This shaft joins the handle of a hand-operated 2000 A switch to its spring mechanism, and turns 90° in two bushes of 16 mm bore. Distances run forward from the rear bush's rear face.

- Bushes: 0 to 12 mm and 63.9 to 75.9 mm. A wall stands 0.5 mm behind the datum.
- Two cams, bore 16 mm, swing freely on the shaft at 12.3 to 17.3 and 53.3 to 58.3 mm. Together they press on it with up to 1950 N. A tube of 18 mm bore round the shaft is welded between them, so they can slide back only 0.3 mm, to the rear bush.
- Driver: 58.6 to 63.6 mm, turns with the shaft. Its bore is 17.3 mm square, with the two upper corners cut off by a quarter of the width.
- Handle's hub plate: 77.5 to 82.5 mm, same bore shape, 12.1 mm square.
- Handle socket: ends at 122.5 mm under a 3 mm wall, held by an M5 x 12 screw.

The hand applies 46 Nm. The shaft must not slide lengthwise. Indoors, greased; 2,000 a year.

The handle's 46 Nm enters through a 12 mm square, the thinnest driven section. Taken as a 12 mm round it sees 46,000 / 339 = 136 MPa in shear. Mild steel would be about at its yield there, so the shaft is 42CrMo4, bought already heat treated to about 30 HRC.

It is turned from 22 mm bar. The running surface is 15.9 mm, which leaves 0.1 mm play in bushes and cams. For the driver a 17 mm square is left standing, its full corners rounded by the bar's own diameter. This square also holds the shaft lengthwise: the front cam is 0.15 mm behind it and the front bush's flange 0.3 mm ahead.

Both squares have two corners cut off, so driver and hub plate go on at one angle only. They are milled in one set-up, which keeps handle and driver in line. The front square starts at a shoulder where the hub plate seats. Its end is tapped M5, 14 mm deep, for the 9 mm of screw that reaches it.

The part in FreeCAD (millimetres):

```python
"""Shaft. z runs forward from its rear end, which lies 0.3 mm ahead of the rear bush's rear face."""

import FreeCAD as App
import Part
from FreeCAD import Vector

GAP = 0.3
PLATE_T = 4
LINK_T = 5
JOURNAL = 16
BUSH_L = 12
BUSH_LIP = 1
RUN = 0.1
COLLAR_D, DRIVER_SQUARE, HANDLE_SQUARE, SHAFT_TAP, SHAFT_DRILL, SHAFT_CHAMFER = 22, 17, 12, 14, 18, 0.8
TUBE_L = 36
WELL = 221.5
REAR_CAM = WELL + PLATE_T + BUSH_LIP + GAP
FRONT_CAM = REAR_CAM + LINK_T + TUBE_L
DRIVER = FRONT_CAM + LINK_T + GAP
COVER_FACE = 291
HUB_PLATE = 1
SOCKET_TOP = 46
SHAFT_END = WELL + PLATE_T + BUSH_LIP - BUSH_L + GAP
SHAFT_STEPS = [d - SHAFT_END for d in (DRIVER - GAP / 2, DRIVER + LINK_T, COVER_FACE + HUB_PLATE, COVER_FACE + SOCKET_TOP)]


def keyed_square(flats, z):
    """Its two upper corners are cut off, so that what sits on it goes on one way only."""
    half = [(flats / 2, -flats / 2), (flats / 2, flats / 4), (flats / 4, flats / 2)]
    points = [Vector(x, y, z) for x, y in [*half, *[(-x, y) for x, y in half[::-1]]]]
    return Part.Face(Part.makePolygon([*points, points[0]]))


square, journal, shoulder, end = SHAFT_STEPS
shaft = Part.makeCylinder((JOURNAL - RUN) / 2, end)
shaft = shaft.makeChamfer(SHAFT_CHAMFER, [e for e in shaft.Edges if isinstance(e.Curve, Part.Circle)])

collar = Part.makeCylinder(COLLAR_D / 2, journal - square, Vector(0, 0, square))
collar = collar.common(keyed_square(DRIVER_SQUARE, square).extrude(Vector(0, 0, journal - square)))
shaft = shaft.fuse(collar).removeSplitter()

waste = Part.makeCylinder(JOURNAL, end - shoulder, Vector(0, 0, shoulder))
waste = waste.cut(keyed_square(HANDLE_SQUARE, shoulder).extrude(Vector(0, 0, end - shoulder)))
shaft = shaft.cut(waste)

top, down = Vector(0, 0, end), Vector(0, 0, -1)
shaft = shaft.cut(Part.makeCylinder(2.5, SHAFT_TAP, top, down))  # M5
shaft = shaft.cut(Part.makeCylinder(2.1, SHAFT_DRILL, top, down))

result = shaft.removeSplitter()
Part.show(result)
```
